- Carries battery and circuit boards inside a sealed tube, and comes out with one end for wiring.
- Datum: x from the rear flange's inner face, along the tube's axis; y sideways, z up from the axis.
- Tube: 142.9 bore, 300 long. At each end a flange narrows it to 138 for 20 mm.
- Rear flange: its inner face is a ring, 116 inside and 138 outside, with two M3 threads at y = ±61.5, z = 0. The connectors behind it need the middle open.
- The front flange gives only a rest.
- Battery: 150 × 86 × 74, 2.13 kg, centred at x = 199, held by two 20 mm straps.
- Boards: 100 × 92, with holes at x = 26 and 118, y = ±38.
- Dry inside; the vehicle climbs and drops off ledges.
- Ten a year.

One sheet does it: 5052-H32, 3 thick, laser-cut, with a fork bent up at the rear.

The floor lies 51 below the axis, which leaves height for the battery. There it can be 96 wide, with its edges 1.4 from the tube. At the front it narrows to 92.6 to slip into the flange and rest there. At the rear a narrower neck rises into two horns that reach the screws and leave the middle open.

With the battery's 21 N taken at one point, bending is 1.3 N m. The sheet then bears 9 MPa against a yield near 190, which leaves a factor of twenty for shocks. If it sags, the tube's wall stops it.

With the tube off, nothing does. The battery then hangs 199 out from the fork, which makes 4.2 N m. The roots of the two horns, each 12.6 wide, take 3.0 N m of that. In a sheet of 1.52, which would do for the floor, they would bear 310 MPa and the fork would fold. That is why the sheet is 3 thick, bent to a radius of 4.5 inside: the roots bear 80 MPa, under half the yield. The two M3 screws are 8 long, which puts 5 of thread in the flange.

Notches in the edges hold the straps in place. Four 4.2 mm holes take clinched standoffs. Such standoffs need about 6 from their middle to an edge, or the edge bulges and they come loose. A neck 78 wide would leave the rear two 3.9 from its slanting edge, so it is 90 wide, which gives them 8 and still clears the flange by 1.

The part in build123d (millimetres):

```python
"""Tray. Hangs on the rear flange at x = 0, and rests in the front one. The tube's axis lies at z = 15 here."""

from build123d import *

SHEET, SHEET_BEND = 3, 4.5  # the fork alone carries the battery while the tube is off
HOUSING_X = 155
HOUSING_Z = 15
HOUSING_L = 300
END_SPIGOT = 20
END_BORE = 58
END_IN = 69
TRAY_Z = -36
TRAY_L = 292
TRAY_HALF = 48
TRAY_NECK = 45  # keeps its edge clear of the rear standoffs
TRAY_SCREWS = 61.5
TRAY_TONGUE = 46.3  # its end rests in the front flange
TRAY_X = HOUSING_X - HOUSING_L / 2
PACK = (150, 86, 74)
STRAPS = (164, 244)
STRAP_W = 20
BOARD_X = 77
BOARD_HOLES = [(x, y) for x in (-46, 46) for y in (-38, 38)]


def elbow(plane, radius, thickness, length):
    """A square bend in sheet, about the plane's normal, between its x and y; it runs that length along the normal."""
    return Solid.revolve(Face(Wire.make_polygon([(radius, 0, 0), (radius + thickness, 0, 0), (radius + thickness, 0, length), (radius, 0, length)])), 90, Axis.Z).moved(Location(plane))


reach, neck, wide = SHEET + SHEET_BEND, TRAY_NECK, END_SPIGOT + 2
half = [(reach, neck), (wide, neck), (wide + 6, TRAY_HALF), (HOUSING_L - wide - 6, TRAY_HALF), (HOUSING_L - wide, TRAY_TONGUE), (TRAY_L - 4, TRAY_TONGUE), (TRAY_L, TRAY_TONGUE - 3)]
horn = [(neck, TRAY_Z + reach), (neck, TRAY_Z + reach + 4), (TRAY_SCREWS - 2, HOUSING_Z - 22), (END_IN - 0.6, HOUSING_Z - 4), (END_IN - 0.6, HOUSING_Z + 5), (END_BORE - 6, HOUSING_Z + 5),
        (END_BORE - 10, HOUSING_Z - 20), (neck - 6, TRAY_Z + reach + 12)]
with BuildPart() as tray:
    with BuildSketch(Plane.XY.offset(TRAY_Z)):
        Polygon(*[(x, -y) for x, y in half], *half[::-1], align=None)
        with Locations(*[(x - TRAY_X, side * (PACK[1] / 2 + 5)) for x in STRAPS for side in (-1, 1)]):
            Rectangle(STRAP_W + 1, 10, mode=Mode.SUBTRACT)
        with Locations(*[(BOARD_X - TRAY_X + x, y) for x, y in BOARD_HOLES]):
            Circle(2.1, mode=Mode.SUBTRACT)  # M3 self-clinching standoffs
    extrude(amount=SHEET)
    add(elbow(Plane((reach, neck, TRAY_Z + reach), x_dir=(-1, 0, 0), z_dir=(0, -1, 0)), SHEET_BEND, SHEET, 2 * neck))
    with BuildSketch(Plane.YZ):
        Polygon(*horn, *[(-y, z) for y, z in horn[::-1]], align=None)
        with Locations((-TRAY_SCREWS, HOUSING_Z), (TRAY_SCREWS, HOUSING_Z)):
            Circle(1.6, mode=Mode.SUBTRACT)
    extrude(amount=SHEET, dir=(1, 0, 0))

result = tray.part
```
